A 5 V regulator in a TO-220 case stands upright on a motor drive's circuit board and loses about 1 W. It needs a heat sink that also steadies it.

Datum: the back of the regulator's tab, its centre line, and the board's top.
- Tab and case are 10 mm wide. The case reaches 4.5 mm forward of the datum; the tab ends 19.2 mm above the board.
- An M3 x 5 screw comes from the front through the 1.3 mm tab, 16.4 mm up.
- Two solder pins carry the sink, 2.1 mm to each side of the centre line and 1.65 mm behind the tab. Their knurled upper ends are 1.28 mm in diameter and 4 mm long, and start 3.2 mm above the board.
- Chips 1.6 mm high may lie underneath.
- Stay within 8.5 mm of the centre line on the right, seen from the front: the tab is live, and a capacitor stands there.
- Still air at 40 °C; regulator chip below 125 °C.
- Yearly need: 20,000.

One watt in still air calls for surface, and a symmetrical sink may be 17 mm wide. I chose an extruded 6063 channel: its ribs and wings cost nothing extra per piece, and 20,000 pieces of 16 mm use 320 m of profile, enough to pay for a die. Sawing, two pin holes and one tapped hole finish it.

The web is 15.4 mm wide and 2 mm thick. Four ribs behind it and two lipped wings beside the case bring the outline to about 64 mm, against 35 for a flat strip. The wings stand 11.4 mm apart, 0.7 mm clear of the case on each side.

The pins enter 1.2 mm holes under the two inner ribs, where the metal is 3.3 mm thick and leaves 1.05 mm in front and behind. In the bare web it would be 0.4. The screw gets four full turns of thread in the web.

With 1,100 mm² at 10 W/m²K, the sink alone would rise 1 / (10 × 0.0011) = 91 K, too much. It relies on the pins, leads and case to shed part of the heat, which must be tested.

The model, in build123d:

```python
"""Regulator sink. An extruded channel with ribs outside; the TO-220 seat is the plane y = 0, and z = 0 is the sink's lower end, 3.2 mm above the board."""

from build123d import *

UP = (Align.CENTER, Align.CENTER, Align.MIN)


def row(count, pitch, y=0, x=0):
    """Evenly spaced points along x, centred on (x, y)."""
    return [(x + (k - (count - 1) / 2) * pitch, y) for k in range(count)]


M3 = 3
TAB_HOLE_Z = 16.4
TAB_TOP = 19.2
SINK_W, SINK_H, SINK_WEB, SINK_WING, SINK_WALL = 15.4, 16, 2, 4.5, 1.2
SINK_RIB_W, SINK_RIB_H, SINK_RIBS, SINK_LIP = 2.8, 1.3, 4, 0.8
SINK_Z = TAB_TOP - SINK_H
SINK_HOLE_Z = TAB_HOLE_Z - SINK_Z
SINK_PIN_D = 1.2
SINK_PIN_DEPTH = 4
SINK_RIB_PITCH = (SINK_W - SINK_RIB_W) / (SINK_RIBS - 1)
SINK_PINS = row(2, SINK_RIB_PITCH, (SINK_WEB + SINK_RIB_H) / 2)

wing_x = SINK_W / 2 - SINK_LIP - SINK_WALL / 2
with BuildPart() as sink:
    with BuildSketch() as section:
        Rectangle(SINK_W, SINK_WEB, align=(Align.CENTER, Align.MIN))
        with Locations(*row(SINK_RIBS, SINK_RIB_PITCH, SINK_WEB + SINK_RIB_H / 2)):
            Rectangle(SINK_RIB_W, SINK_RIB_H)
        with Locations(*row(2, 2 * wing_x, -SINK_WING / 2)):
            Rectangle(SINK_WALL, SINK_WING)
        for y in (-SINK_WING, -SINK_WING / 2):
            with Locations(*row(2, 2 * wing_x + SINK_LIP, y + SINK_WALL / 2)):
                Rectangle(SINK_WALL + SINK_LIP, SINK_WALL)
        fillet(section.vertices(), 0.35)
    extrude(amount=SINK_H)
    with Locations(Plane.XZ), Locations((0, SINK_HOLE_Z)):  # tapped M3
        Hole(M3 / 2)
    with Locations(*SINK_PINS):
        Cylinder(SINK_PIN_D / 2, SINK_PIN_DEPTH, align=UP, mode=Mode.SUBTRACT)

result = sink.part
```
